The weather cover of a charging inlet is made in two pieces, and yours is the outer one. It joins the PC-ABS middle piece permanently, backs the seal and carries the tether.

Datum is the cover's outer face. The middle piece is 70.8 mm across for the first 1.5 mm, then 72.8. A silicone seal goes in with its back 3 mm from the datum: 73 bore, 82.2 across its foot, with a lip that flares to 87.4 and stands 4.4 high. When the cover is shut, the inlet's ring, about 88.8 across, starts 6.2 mm from the datum, and the flange behind it 17.5 mm.

The tether ends in a flat eye, 0.7 thick with a 4.3 hole, which must swivel freely under an M2.5 washer and a 2.2 x 6.5 screw. Stay within 60 mm of the axis. Nothing may be left to trim after joining.

Joining for good without trimming suggests an ultrasonic shear weld, which needs the same plastic on both sides: PC-ABS V0, injection moulded in two plates.

The weld bore is 72.2 mm, 0.3 tight per side on the 72.8 neck, with a 0.5 lead-in. Outside it a ledge of 71.0 bore closes the gap round the middle piece, and the 0.6 mm left between ledge and neck takes the flash out of sight.

A floor at 3 mm backs the seal. The wall rises to 11 mm with 90 bore, which clears the ring by 0.6 mm a side and shields the lip. Outside it is 95 mm with a 1 mm edge radius.

An ear at radius 51 carries the tether and reaches 54.5. Its pivot is 4 mm in diameter and 1 high, so the washer lands on the pivot and the 0.7 mm eye keeps 0.3 to turn in.

The model, in CadQuery:

```python
"""Cap rim."""

import cadquery as cq

DRAFT = 1
ROOT_R = 0.6
WELD_SHEAR = 0.3
WELD_LEAD = 0.5
WELD_PLAY = 0.1
CAP_D = 95
CAP_BORE = 90
CAP_H = 11
CAP_FLOOR = 3
CAP_EDGE = 1
CAP_NECK, CAP_STEP, CAP_LEDGE = 72.8, 1, 0.9
EAR_R, EAR_D, EAR_TOP, EYE_PILOT = 51, 7, 5.2, 1.75
PIVOT_D = 4
PIVOT_H = 1

# Welded on the middle piece, so that the seal is trapped between the two
ledge, shear = CAP_NECK / 2 - CAP_STEP + WELD_PLAY, CAP_NECK / 2 - WELD_SHEAR  # the ledge hides the flash
root = CAP_BORE / 2 - 0.15
rim = (
    cq.Workplane("XZ")
    .polyline([
        (ledge, 0), (CAP_D / 2, 0), (CAP_D / 2 - 0.2, CAP_H), (CAP_BORE / 2, CAP_H),
        (root, CAP_FLOOR), (shear + WELD_LEAD, CAP_FLOOR), (shear, CAP_FLOOR - WELD_LEAD),
        (shear, CAP_LEDGE), (ledge, CAP_LEDGE),
    ])
    .close()
    .revolve(360, (0, 0, 0), (0, 1, 0))
)
rim = rim.edges("%CIRCLE").filter(lambda e: abs(e.radius() - CAP_D / 2) < 0.01).fillet(CAP_EDGE)
rim = rim.edges(">Z").fillet(0.4)
rim = rim.edges("%CIRCLE").filter(lambda e: abs(e.radius() - root) < 0.01).fillet(ROOT_R)

# tether ear
ear = (
    cq.Workplane("XY", origin=(0, 0, CAP_EDGE))
    .moveTo(CAP_BORE / 2 + 0.5, -EAR_D / 2)
    .lineTo(EAR_R, -EAR_D / 2)
    .threePointArc((EAR_R + EAR_D / 2, 0), (EAR_R, EAR_D / 2))
    .lineTo(CAP_BORE / 2 + 0.5, EAR_D / 2)
    .close()
    .extrude(EAR_TOP - CAP_EDGE, taper=DRAFT)
)
eye = cq.Workplane("XY", origin=(EAR_R, 0, 0))
rim = (
    rim.union(ear)
    .union(eye.circle(EAR_D / 2 - 0.5).extrude(CAP_EDGE))
    .union(eye.circle(PIVOT_D / 2).extrude(EAR_TOP + PIVOT_H))
    .cut(eye.circle(EYE_PILOT / 2).extrude(EAR_TOP + PIVOT_H))
)

result = rim
```
